A thumb latch keeps pruning shears shut in the holster. Datum: the latch's own pivot, tool shut; x to the tips, y to the palm, z = 0 the hook's face on which it lies.

- Turns on a 4 mm shoulder; disc springs of 8 mm diameter press it on the hook with 30 N.
- Catches a notch in the blade (z = 0 to 3.1): wall from (14, 0) to (13.7, 3.7), floor from (14, 0) to (7, 1). The return spring pushes this wall back with about 85 N.
- Released by turning it back 20°, where a handle face at x = 2.2, y = 7.4 to 9.5, stops it. The slot there spans z = −0.3 to 2.1.
- Must stay put in both positions: the hook has 2 mm conical seats 6 mm out, at 31° and 51°.
- Worked by a gloved thumb from above the handle.
- Rain and grit. 100,000 a year.

One strip of C45 sheet, 1.2 mm thick, can be nose, lever and thumb tab at once. It fits the 2.4 mm slot with room to lift, and a progressive die makes it complete before hardening and zinc plating.

The nose stands 0.03 mm off the foot of the notch's wall and follows its slope to within about 1°. The push of 85 N therefore runs almost through the pivot and does not turn the latch. The eye is 8.6 mm across, enough to carry the disc springs, with a 4.1 mm hole.

A 5.5 mm stem rises from the nose. Its rear edge stands upright when the latch is drawn back, so it meets the handle face flat. The top is folded over on a 1.8 mm inside radius into a tab with a curled tail. The thumb drags along the tab with an arm of about 15 mm, helped by two ribs 0.3 mm high. A pip pressed 0.2 mm out of the underside, 6 mm from the pivot, clicks into the hook's seats.

CAD program (CadQuery, mm):

```python
"""Latch."""

import math

import cadquery as cq

LATCH_NOTCH = [(-1, 9.5), (-8, 10.5)]  # its wall lies square to the latch's pivot, so the return spring can't throw the nose out
LATCH_AT = (-15, 9.5)  # the latch's pivot, the origin of the part; this point and the notch are measured from the jaws' pivot
LATCH_T, LATCH_FOLD = 1.2, 1.8
LATCH_EYE, LATCH_HOLE, LATCH_SWING, LATCH_ELBOW, NOSE_PLAY = 4.3, 4.1, 20, 6.5, 0.03
LATCH_BELLY, NOSE_RISE, LATCH_BROW = (7, 2), (-0.3, 3), (12.5, 4.5)
TAB_AT, TAB_SLOPE, STEM_W = (12.5, 10.5), 31, 5.5
TAB_L, TAB_R, TAB_CURL, TAB_TIP = 8, 6, 50, 1.3
TAB_FROM, TAB_TO = 3.2, 8.5
THUMB_RIBS, RIB_Z, RIB_L, RIB_W, RIB_H = (-1.9, -5.8), 6, 2.6, 1.45, 0.3
PIP_R = 6
PIP_ANGLE = 31
PIP_D = 1.4
PIP_H = 0.2


def polar(r, angle, centre=(0, 0)):
    a = math.radians(angle)
    return cq.Vector(centre) + cq.Vector(r * math.cos(a), r * math.sin(a), 0)


def corners(plate, *points):
    """The plate's upright edges at the given points of its profile."""
    mids = [cq.Vector(p) + cq.Vector(0, 0, LATCH_T / 2) for p in points]
    return plate.newObject([plate.edges(cq.selectors.NearestToPointSelector(m.toTuple())).val() for m in mids])


TAB = cq.Plane(TAB_AT, polar(1, -TAB_SLOPE), (0, 0, 1))  # x forward along the thumb tab, y = 0 its top
FOLD_R = LATCH_FOLD + LATCH_T
STEM = [TAB.toWorldCoords((x, -FOLD_R)) for x in (0, -STEM_W)]
DRAWN = cq.Plane((0, 0, 0), polar(1, -LATCH_SWING), (0, 0, 1))  # the frame as the latch sees it when drawn back
STEM_BACK = DRAWN.toLocalCoords(STEM[1]).x  # the stem's rear edge stands upright here when drawn back


def latch_plate():
    eye = [polar(LATCH_EYE, a) for a in (105, 180, 320)]
    elbow = DRAWN.toWorldCoords((STEM_BACK, LATCH_ELBOW))
    chin = cq.Vector(LATCH_NOTCH[0]) - cq.Vector(LATCH_AT) - cq.Vector(NOSE_PLAY, 0, 0)
    nose = [chin, chin + cq.Vector(NOSE_RISE)]
    plate = (
        cq.Workplane("XY")
        .polyline([eye[2], LATCH_BELLY, *nose, LATCH_BROW, *STEM, elbow, eye[0]])
        .threePointArc(eye[1], eye[2])
        .close()
        .moveTo(0, 0)
        .circle(LATCH_HOLE / 2)
        .extrude(LATCH_T)
    )
    plate = corners(plate, LATCH_BELLY, LATCH_BROW, elbow).fillet(2)
    return corners(plate, *nose).fillet(0.7)


def emboss(face, length, width, height):
    """A bump with a flat top and walls at 45 degrees, standing on the workplane."""
    if length > width:
        outline = face.slot2D(length + 2 * height, width + 2 * height)
    else:
        outline = face.circle(width / 2 + height)
    return outline.extrude(height, taper=45)


latch = latch_plate()

# Fold from the stem into the tab
fold = (
    cq.Workplane(cq.Plane(TAB.toWorldCoords((0, -FOLD_R, FOLD_R)), TAB.yDir, TAB.xDir))
    .moveTo(0, -FOLD_R)
    .threePointArc(polar(FOLD_R, -45), (FOLD_R, 0))
    .lineTo(FOLD_R, TAB_TO - FOLD_R)
    .lineTo(LATCH_FOLD, TAB_TO - FOLD_R)
    .lineTo(LATCH_FOLD, 0)
    .threePointArc(polar(LATCH_FOLD, -45), (0, -LATCH_FOLD))
    .close()
    .extrude(-STEM_W)
)
latch = latch.union(fold)

# Curled tail for the thumb
curl = (-TAB_L, -TAB_R)
outer, inner = [polar(r, 90 + TAB_CURL, curl) for r in (TAB_R, TAB_R - LATCH_T)]
tip = polar(TAB_TIP, 180 + TAB_CURL)
tail = (
    cq.Workplane(TAB)
    .workplane(offset=TAB_FROM)
    .moveTo(-STEM_W, 0)
    .lineTo(-TAB_L, 0)
    .threePointArc(polar(TAB_R, 90 + TAB_CURL / 2, curl), outer)
    .lineTo((outer + tip).x, (outer + tip).y)
    .lineTo((inner + tip).x, (inner + tip).y)
    .lineTo(inner.x, inner.y)
    .threePointArc(polar(TAB_R - LATCH_T, 90 + TAB_CURL / 2, curl), (-TAB_L, -LATCH_T))
    .lineTo(-STEM_W, -LATCH_T)
    .close()
    .extrude(TAB_TO - TAB_FROM)
)
latch = latch.union(tail)

# The pip and the thumb ribs, each pushed out from behind
faces = [(cq.Plane(polar(PIP_R, PIP_ANGLE), (1, 0, 0), (0, 0, -1)), PIP_D, PIP_D, PIP_H)]
faces += [(cq.Plane(TAB.toWorldCoords((x, 0, RIB_Z)), TAB.zDir, TAB.yDir), RIB_L, RIB_W, RIB_H) for x in THUMB_RIBS]
for plane, *size in faces:
    latch = latch.union(emboss(cq.Workplane(plane), *size))
    latch = latch.cut(emboss(cq.Workplane(plane).workplane(offset=-LATCH_T), *size))

result = latch
```
